Five ornamental pulls go on every doll's desk, 1,500 a year, for collectors and children over three, so the metal and surface must be safe to handle under EN 71. Each is fixed in a 2.4 mm hole in cherry: four holes go through a 3 mm drawer front, and one is blind and 3 mm deep. The smallest drawer front is 14.4 mm high with the hole at its centre, and nothing may stand more than 10 mm out from the face. A child may tug with 15 N, using fingertips or a nail.

The pull is turned from brass C260, which has very little lead, then tumbled and tinned. A casting die would not pay at 1,500 a year.

The head is 7 mm across and stands 4 mm out. Its 4 mm stem leaves 1.5 mm of overhang all round and a 1.8 mm gap behind, enough for a nail. The stem's shoulder seats on the wood and covers the hole.

The shank is 2.5 mm in diameter, a 0.1 mm press in the hole, and 2.8 mm long, so it clears the blind hole's floor. A groove 1 mm wide and 0.2 mm deep keys the epoxy. The press wipes most of the epoxy off the rest of the shank, so only the groove's is counted: 15 N over the 7.5 mm² of hole wall that it meets is 2 MPa, to be proved by a pull test.

The domed face carries a rosette: one turned ring and ten radial flutes. All have a 0.5 mm radius, so a small ball mill cuts the flutes.

The part in CadQuery (millimetres):

```python
"""Knob. A domed rosette on a stem; the shoulder that bears on the wood is z = 0."""

from math import asin, cos, radians, sin, sqrt
import cadquery as cq

KNOB_D, KNOB_H, DOME_R = 7, 4, 5
STEM_D, STEM_H, RIM_CHAMFER = 4, 1.8, 0.3
SHANK_D, SHANK_L, SHANK_LEAD = 2.5, 2.8, 0.2
GLUE_RING_D, GLUE_RING_W, GLUE_RING_AT = 2.1, 1, 0.7  # a groove in the shank that keys the glue
PETALS, FLUTE_R = 10, 0.5  # the rosette's count and section
RING_ANGLE, RING_DEPTH = 15, 0.35
FLUTE_ANGLE, FLUTE_DEPTH = 48, 0.2
RIM_Z = KNOB_H - DOME_R + sqrt(DOME_R**2 - (KNOB_D / 2) ** 2)


def over_dome(angle, depth):
    """Radius and height of the centre of a flute that lies so deep in the knob's dome."""
    reach = DOME_R + FLUTE_R - depth
    return reach * sin(radians(angle)), KNOB_H - DOME_R + reach * cos(radians(angle))


RING = over_dome(RING_ANGLE, RING_DEPTH)
FLUTE = over_dome(RING_ANGLE, FLUTE_DEPTH), over_dome(FLUTE_ANGLE, FLUTE_DEPTH)

shank, stem, rim = SHANK_D / 2, STEM_D / 2, KNOB_D / 2
root, tip = (cq.Vector(r, 0, z) for r, z in FLUTE)
half = asin(rim / DOME_R) / 2  # halfway down the dome, in radians

piece = (
    cq.Workplane("XZ")
    .polyline([
        (0, KNOB_H), (0, -SHANK_L), (shank - SHANK_LEAD, -SHANK_L), (shank, SHANK_LEAD - SHANK_L),
        (shank, -GLUE_RING_AT - GLUE_RING_W), (GLUE_RING_D / 2, -GLUE_RING_AT - GLUE_RING_W),
        (GLUE_RING_D / 2, -GLUE_RING_AT), (shank, -GLUE_RING_AT),
        (shank, 0), (stem, 0), (stem, STEM_H), (rim - RIM_CHAMFER, STEM_H),
        (rim, STEM_H + RIM_CHAMFER), (rim, RIM_Z),
    ])
    .threePointArc((DOME_R * sin(half), KNOB_H - DOME_R + DOME_R * cos(half)), (0, KNOB_H))
    .close()
    .revolve(360, (0, 0, 0), (0, 1, 0))
)
ring = cq.Workplane("XZ").moveTo(*RING).circle(FLUTE_R).revolve(360, (0, 0, 0), (0, 1, 0))
piece = piece.cut(ring)

across = cq.Plane(origin=root, normal=tip - root)
flute = cq.Workplane(across).circle(FLUTE_R).extrude((tip - root).Length)
for n in range(PETALS):
    piece = piece.cut(flute.rotate((0, 0, 0), (0, 0, 1), n * 360 / PETALS))

result = piece
```
